- Body of a carder's small feeding drum, 92 mm long, turning on a fixed axle.
- Datum: its front face.
- Two 10 × 19 × 5 bearings: the front one 3 to 8 mm deep, the rear one flush with the back. The axle is 12 mm thick between them.
- A gear bears on the front face. It has an 18.72 mm spigot, 2.8 mm long, and on a 19 mm radius three round dogs, 9 mm across, 4 mm long, chamfered 0.5 mm. Midway between the dogs are pilots for three 2.9 × 16 tapping screws with 5.5 mm heads, which need 10 mm in the gear and are driven from the core's side.
- The dogs must take the 16 N m of a jam, not the screws. Dog spacing can differ by 0.28 mm from one print to the next.
- Wire cloth, 14.6 mm high in all, must reach a 44 mm radius. A 10 mm wide flat strip clamps its ends with three 2.9 × 13 screws, 38 mm apart about mid-length.
- 300 a year; 55 °C in storage.

Taking the cloth off the 44 mm leaves a core of 29.4 mm radius. It is printed in PETG, standing on a 6 mm front wall that carries the gear. Behind the wall are a 3.2 mm rim, a 25.4 mm hub and thin ribs, open at the rear so that a screwdriver reaches the gear's screws.

The bearing seats are bored to 18.92 mm for a press fit. The front one also takes the spigot, which alone centres the gear. Everything else gets room. The pockets are 9.6 mm, so the dogs can be 0.3 mm off centre, and the screw holes are 3.6 mm. A dog then bears after 0.3 mm and a screw's shank only after 0.35 mm. Shared evenly, each dog would press with 281 N, 9 MPa on 9 × 3.5 mm. With the spacing 0.28 mm out, though, one dog can bear alone against the spigot: 842 N, 27 MPa, still below the 45 MPa or so at which PETG yields. The pockets are 4.2 mm deep and keep at least 1.8 mm of floor.

Under the seam the core has a 10 mm flat with a thick pad behind it, drilled 2.4 mm for the strip's screws.

The model, in FreeCAD:

```python
"""Licker-in core."""

from math import cos, radians, sin, sqrt

import FreeCAD as App
import Part
from FreeCAD import Vector

BASE_W = 120
MODULE = 2.75
DRIVE_TEETH, DRIVEN_TEETH = 32, 64
GEAR_T = 14
GEAR_HUB_L = 6
SPIGOT_L = 3
GEAR_SCREW_R = 19
DOG_D, DOG_L = 9, 4  # three dogs on the large gear's hub drive the licker-in
DOG_POCKET, GEAR_SCREW_CLEAR = DOG_D + 0.6, 3.6  # only the spigot centres the gear, and the dogs bear before the screws do
CENTRES = MODULE * (DRIVE_TEETH + DRIVEN_TEETH) / 2
BEARING_OD = 19
BEARING_W = 5
PRESS = 0.08
PRINT_PLAY = 0.2
BEARING_SEAT = BEARING_OD - PRESS
SIDE_GAP = 4
GEAR_L = GEAR_T + GEAR_HUB_L
HEX_L = BASE_W - 2 * SIDE_GAP
DRUM_W = HEX_L - GEAR_L
BACKING_T, WIRE_H = 2.6, 12
TIP_GAP = 0.4
MAIN_R = 73
RIM_T = 3.2
CLOTH_H = BACKING_T + WIRE_H
LICKER_R = CENTRES - TIP_GAP - MAIN_R - 2 * CLOTH_H
SEAM_ANGLE, PAD_T = -75, 13
LICKER_HUB_D = 25.4
RIB_T = 2.4
WALL_T = 6
STRIP_W = 10
STRIP_PITCH = 38
TAPPING_PILOT = 2.4
STRIP_PILOT_DEEP = 10.5

ORIGIN, Z_AXIS = Vector(0, 0, 0), Vector(0, 0, 1)


def polar(r, angle):
    return (r * cos(radians(angle)), r * sin(radians(angle)))


def turned(*outline):
    """A round piece from its half section, as (diameter, z) corners."""
    points = [Vector(d / 2, 0, z) for d, z in outline]
    return Part.Face(Part.makePolygon(points + points[:1])).revolve(ORIGIN, Z_AXIS, 360)


def cylinder_down(radius, length, x=0, y=0):
    """A cylinder from z = 0 downwards."""
    return Part.makeCylinder(radius, length, Vector(x, y, -length))


def bays(inner, outer, spoke, angle, length):
    """The six openings between a hub, a rim and straight spokes."""
    bar = Part.makeBox(outer, spoke, length, Vector(inner / 2, -spoke / 2, -length))
    spokes = [bar.rotated(ORIGIN, Z_AXIS, 60 * k) for k in range(6)]
    ring = cylinder_down(outer, length).cut(cylinder_down(inner, length))
    return ring.cut(spokes).rotated(ORIGIN, Z_AXIS, angle)


GEAR_SCREWS = [polar(GEAR_SCREW_R, SEAM_ANGLE + 60 + 120 * k) for k in range(3)]
DOGS = [polar(GEAR_SCREW_R, SEAM_ANGLE + 120 * k) for k in range(3)]
STRIP_SCREWS = [-DRUM_W / 2 + k * STRIP_PITCH for k in (-1, 0, 1)]


def seam_level(radius):
    """A core is flat under the seam strip, which then squeezes both ends of the cloth evenly."""
    return sqrt(radius ** 2 - (STRIP_W / 2) ** 2)


def beyond_seam(level):
    """A block of all that lies outside the seam plane."""
    block = Part.makeBox(2 * LICKER_R, 4 * LICKER_R, 3 * DRUM_W,
                         Vector(level, -2 * LICKER_R, -1.5 * DRUM_W))
    return block.rotated(ORIGIN, Z_AXIS, SEAM_ANGLE)


def drum_blank(radius):
    drum = cylinder_down(radius, DRUM_W).rotated(ORIGIN, Z_AXIS, SEAM_ANGLE)
    return drum.cut(beyond_seam(seam_level(radius)))


openings = bays(LICKER_HUB_D / 2, LICKER_R - RIM_T, RIB_T, SEAM_ANGLE + 30, DRUM_W)
openings.translate(Vector(0, 0, -WALL_T))
# The rim is thick under the seam, for the strip's screws.
openings = openings.cut(beyond_seam(LICKER_R - PAD_T))
core = drum_blank(LICKER_R).cut(openings)

front, rear, relief = -SPIGOT_L - BEARING_W, BEARING_W - DRUM_W, BEARING_OD - 2  # seats of bearings 6800; the front one ends in a cone
core = core.cut(
    turned((0, 0), (BEARING_SEAT, 0), (BEARING_SEAT, front), (relief, front - 1.5), (relief, rear),
           (BEARING_SEAT, rear), (BEARING_SEAT, -DRUM_W), (0, -DRUM_W))
)

gear_holes = [cylinder_down(GEAR_SCREW_CLEAR / 2, WALL_T, x, y) for x, y in GEAR_SCREWS]
dog_pockets = [cylinder_down(DOG_POCKET / 2, DOG_L + PRINT_PLAY, x, y) for x, y in DOGS]
inwards = Vector(*polar(-1, SEAM_ANGLE), 0)
strip_holes = [
    Part.makeCylinder(TAPPING_PILOT / 2, STRIP_PILOT_DEEP,
                      Vector(*polar(seam_level(LICKER_R), SEAM_ANGLE), z), inwards)
    for z in STRIP_SCREWS
]

result = core.cut(gear_holes + dog_pockets + strip_holes)
Part.show(result)
```
